A test rover's left suspension arm turns in a sleeve that stands out from the frame's side wall. The wall alone is too soft; your part holds the sleeve's outer end.

Take the pivot axis at the wall's outer face as datum: x forward, y outward, z up. The sleeve is 20 in diameter and reaches y 52; its flange, 38 across and 6 thick, lies on the wall. The wall has 5 mm holes for M4 screws from inside, at x −26 and 37, z −20 and 26. Two cable leads leave it at x −9 and 17, z 28, and must get down past the pivot.

A lever swings ±14° about the axis, over your part. Its underside rises from y 59, z 18, where it is 44 wide, to y 27, z 30, where it is 18 wide.

The sleeve loads you with up to 480 N, mostly vertical. We build 20 rovers a year.

480 N, 40 mm out from a thin wall, calls for a box shape rather than a thick arm. One sheet of 2 mm 5052 aluminium, laser-cut and bent five times, gives an outer wall, a roof, two side walls and a foot on each. The alloy takes these bends without cracking.

The outer wall stands 43 from the frame, so the sleeve passes right through it. Bearing pressure in the hole is 480 / (20 × 2) = 12 MPa. The hole is reamed after bending, and the frame's 5 mm holes let the mount centre itself on the sleeve before its M4 screws are tightened into rivet nuts in the feet.

The roof slopes up towards the frame, under the lever. At 14° the lever's neck would still touch a closed roof, so a window is cut there. The leads leave the frame below the roof and drop out of the open underside.

The model, in build123d:

```python
"""Left pivot mount. A box of one sheet: outer wall, sloping roof, square rear and swept front, with a foot on each.
The origin lies on the floor in the rover's middle plane; the brief's datum is at x 0, y 89, z 152."""

import math
from build123d import *

UP = (0, 0, 1)
RIVET_NUT_HOLE = 6
RIVET_NUT_HEAD = 0.5
PIVOT_Z = 152
SLEEVE_D = 20
SHEET, SHEET_R = 2, 2
BODY_W = 183
SKIRT_PLAY = 0.5  # a side, between the frame's wall and the body's outer sheet
FRAME_Y = BODY_W / 2 - SHEET - SKIRT_PLAY
MOUNT_Y, MOUNT_REAR, MOUNT_KNEE, MOUNT_LOW, MOUNT_TOP, MOUNT_ROOF, MOUNT_SWEEP = 132, -37, 25, 123, 168, 56, 55
MOUNT_SCREW_XS, MOUNT_SCREW_ZS = (-26, 37), (132, 178)
MOUNT_FOOT = FRAME_Y + RIVET_NUT_HEAD
WINDOW_X, WINDOW_FROM, WINDOW_TO = -20, 5, 31


def sin(angle):
    return math.sin(math.radians(angle))


def cos(angle):
    return math.cos(math.radians(angle))


def tan(angle):
    return math.tan(math.radians(angle))


def flank(y):
    """The plane of (x, z) at that y; it looks toward -y."""
    return Plane.XZ.offset(-y)


def outline(*points):
    """A face through corners (x, y) or (x, y, radius)."""
    with BuildSketch() as shape:
        Polygon(*[p[:2] for p in points], align=None)
        for p in points:
            if len(p) > 2:
                fillet(shape.vertices().sort_by_distance((*p[:2], 0))[0], p[2])
    face = shape.face()
    return face if face.normal_at().Z > 0 else -face


def rounds(plane, points, diameter, depth, mode=Mode.ADD):
    """Round bosses that stand on a plane."""
    with BuildSketch(plane) as circles:
        with Locations(*points):
            Circle(diameter / 2)
    extrude(circles.sketch, depth, mode=mode)


def holes(plane, points, diameter, depth):
    """Flat-bottomed holes that go down from a plane."""
    rounds(plane, points, diameter, -depth, Mode.SUBTRACT)


def fold(edge, width, angle, t=SHEET, r=SHEET_R):
    """Adds a bend to a sheet that lies under the plane and ends at its x axis; gives the plane of the next leg."""
    with BuildSketch(Plane(edge.from_local_coords((0, 0, -t / 2)), edge.x_dir, -edge.y_dir)) as section:
        Rectangle(width, t)
    revolve(section.sketch, Axis(edge.from_local_coords((0, 0, r)), edge.x_dir), angle)
    return Plane(edge.from_local_coords((0, r * sin(angle), r * (1 - cos(angle)))), edge.x_dir, edge.z_dir * cos(angle) - edge.y_dir * sin(angle))


def leg(plane, *points, t=SHEET):
    extrude(plane * outline(*points), -t)


def edge_at(point, outward, inside):
    """The plane for a fold: the sheet runs outward at that point and bends toward inside."""
    return Plane(point, Vector(outward).cross(Vector(inside)), inside)


def ahead(plane, distance, across=0):
    return Plane(plane.from_local_coords((across, distance, 0)), plane.x_dir, plane.z_dir)


def setback(angle, t=SHEET, r=SHEET_R):
    return (r + t) * tan(angle / 2)


side = 1

inner, depth = MOUNT_Y - SHEET, MOUNT_Y - MOUNT_FOOT
rear, front, top = MOUNT_REAR + setback(90), MOUNT_KNEE - setback(MOUNT_SWEEP), MOUNT_TOP - setback(MOUNT_ROOF)
tall = top - 1 - MOUNT_LOW
with BuildPart() as mount:
    leg(flank(inner), (rear, MOUNT_LOW), (front, MOUNT_LOW), (front, top), (rear, top))
    roof = fold(edge_at(((rear + front) / 2, inner, top), UP, (0, -1, 0)), front - rear - 2, MOUNT_ROOF)
    run, half, sweep = (depth - SHEET) / sin(MOUNT_ROOF) - setback(MOUNT_ROOF), (front - rear) / 2 - 1, sin(MOUNT_ROOF) / tan(MOUNT_SWEEP)
    leg(roof, (-half, 0), (half, 0), (half + 4, 2), (half + 2 + run * sweep, run), (-half - 5, run), (-half - 5, 2))
    left = WINDOW_X - (rear + front) / 2
    window = outline((left, WINDOW_FROM, 2), (half + WINDOW_FROM * sweep - 2, WINDOW_FROM, 2), (half + WINDOW_TO * sweep - 2, WINDOW_TO, 2), (left, WINDOW_TO, 2))
    extrude(roof * window, -SHEET, mode=Mode.SUBTRACT)
    for x, way, angle, screw_x in ((rear, -1, 90, MOUNT_SCREW_XS[0]), (front, 1, MOUNT_SWEEP, MOUNT_SCREW_XS[1])):
        wall = fold(edge_at((x, inner, MOUNT_LOW + tall / 2), (way, 0, 0), (0, -1, 0)), tall, angle)
        length = depth / sin(angle) - setback(angle) - setback(180 - angle)
        rise, up = length * sin(angle) / tan(MOUNT_ROOF), -way
        leg(wall, (-up * tall / 2, 0), (up * tall / 2, 0), (up * (tall / 2 + rise), length), (-up * tall / 2, length))
        foot = fold(ahead(wall, length, up * rise / 2), tall + rise, 180 - angle)
        reach = abs(foot.origin.X - screw_x) + 6
        leg(foot, (-(tall + rise) / 2, 0), ((tall + rise) / 2, 0), ((tall + rise) / 2, reach, 2), (-(tall + rise) / 2, reach, 2))
        holes(flank(MOUNT_FOOT), [(screw_x, z) for z in MOUNT_SCREW_ZS], RIVET_NUT_HOLE, SHEET)
    holes(flank(inner), [(0, PIVOT_Z)], SLEEVE_D, SHEET)
    if side < 0:
        mirror(about=Plane.XZ, mode=Mode.REPLACE)

result = mount.part
```
